- Upper half of a ball ankle: it holds a suction cup on a robot's leg and lets it tilt 20° every way.
- Datum: the middle of the ball; z toward the wall.
- Ball stud: 16 mm ball on a 6 mm neck that leaves toward −z. Vacuum passes through it, and an O-ring of 15.5 x 1.5 mm seals round its equator.
- Ankle socket: closes the joint from the wall side with a male M20 x 1 thread. Its nose reaches z = 1, and its 26 mm shoulder stops at z = 10. The cap is held with a spanner meanwhile.
- Cup: push-on rubber neck for 26 mm, gripping from z = −14 to −9.
- Centring spring: 23 mm outside, seats at z = −17 and presses with 24 N.
- Load: up to 225 N, the cup's full hold, pulling the ball toward −z.
- Damp and dusty.
- 60 a year.

Seat, seal and thread must share one axis, so the cap is turned from 6061 bar, with all three cut in one chucking. Hard anodising gives the seat a wearing skin.

The ball seat has a radius of 8.05 mm, 0.05 mm of play. Behind it a cone opens toward the spring, just wide enough for the neck at 20°. It leaves a mouth of about 10.8 mm, so the seat keeps 108 mm² facing the pull: 225 N makes 2 MPa.

The gland is 18.5 mm wide and 2 mm high, which squeezes the O-ring about 15%. The socket's nose closes it, so the ring drops in without being forced into a groove.

Outside, a 31 mm barb holds the cup's neck against a 34 mm flange. Two flats, 30 mm apart on that flange, take the spanner. A recess of 23.5 mm, 3 mm deep, centres the spring.

The part in build123d (millimetres):

```python
"""Ankle cap. The cup's neck goes over its barb; a spanner on its flats holds it while the socket is turned."""

import math
from build123d import *

SPRING_SEAT = (23.5, 1.5)
BALL_D = 16
BALL_PLAY = 0.05
NECK_D = 6
ANKLE_TILT = 20
CAP_D, CAP_TOP, CAP_RECESS, CAP_FLANGE, CAP_FLATS, CAP_BARB, CAP_THREAD, CAP_L = 26, 20, 3, 34, 30, (31, 5), 20, 10
SEAL_SEAT = (18.5, 2)
CUP_NECK = (-14, -9)
BASE = (Align.CENTER, Align.CENTER, Align.MIN)


def sin(degrees):
    return math.sin(math.radians(degrees))


def cos(degrees):
    return math.cos(math.radians(degrees))


def blocks(points, x, y, z, mode=Mode.ADD):
    with Locations(*points):
        Box(x, y, z, align=BASE, mode=mode)


def outline(points, radius=0, on=Plane.XY):
    with BuildSketch(on) as s:
        Polygon(*points, align=None)
        if radius:
            fillet(s.vertices(), radius)
    return s.sketch


def turned(points):
    """A solid of revolution about Z, from (radius, z) corners."""
    with BuildPart() as p:
        revolve(outline(points, on=Plane.XZ), Axis.Z)
    return p.part


SOCKET_NOSE = SEAL_SEAT[1] / 2
CAP_RELIEF, CAP_FLOOR = (20.4, SOCKET_NOSE + 2), CAP_RECESS - CAP_TOP


def throat(z):
    """The radius at which the cap meets the stud's neck at full tilt."""
    return NECK_D / 2 / cos(ANKLE_TILT) - z * sin(ANKLE_TILT) / cos(ANKLE_TILT) + 0.05


(top, neck), (barb, barb_l), (relief, relief_end), recess, gland = CUP_NECK, CAP_BARB, CAP_RELIEF, SPRING_SEAT[0] / 2, SEAL_SEAT[0] / 2
with BuildPart() as p:
    add(turned([(throat(CAP_FLOOR), CAP_FLOOR), (recess, CAP_FLOOR), (recess, -CAP_TOP), (CAP_FLANGE / 2, -CAP_TOP), (CAP_FLANGE / 2, top), (CAP_D / 2, top),
                (CAP_D / 2, neck), (barb / 2, neck), (barb / 2, neck + 1), (CAP_D / 2, neck + barb_l), (CAP_D / 2, CAP_L), (CAP_THREAD / 2, CAP_L),
                (CAP_THREAD / 2, relief_end), (relief / 2, relief_end), (relief / 2, SOCKET_NOSE), (gland, SOCKET_NOSE), (gland, -SOCKET_NOSE), (throat(-SOCKET_NOSE), -SOCKET_NOSE)]))
    Sphere(BALL_D / 2 + BALL_PLAY, mode=Mode.SUBTRACT)
    blocks([(s * (CAP_FLATS / 2 + 2), 0, -CAP_TOP) for s in (-1, 1)], 4, CAP_FLANGE, CAP_TOP + top, Mode.SUBTRACT)

result = p.part
```
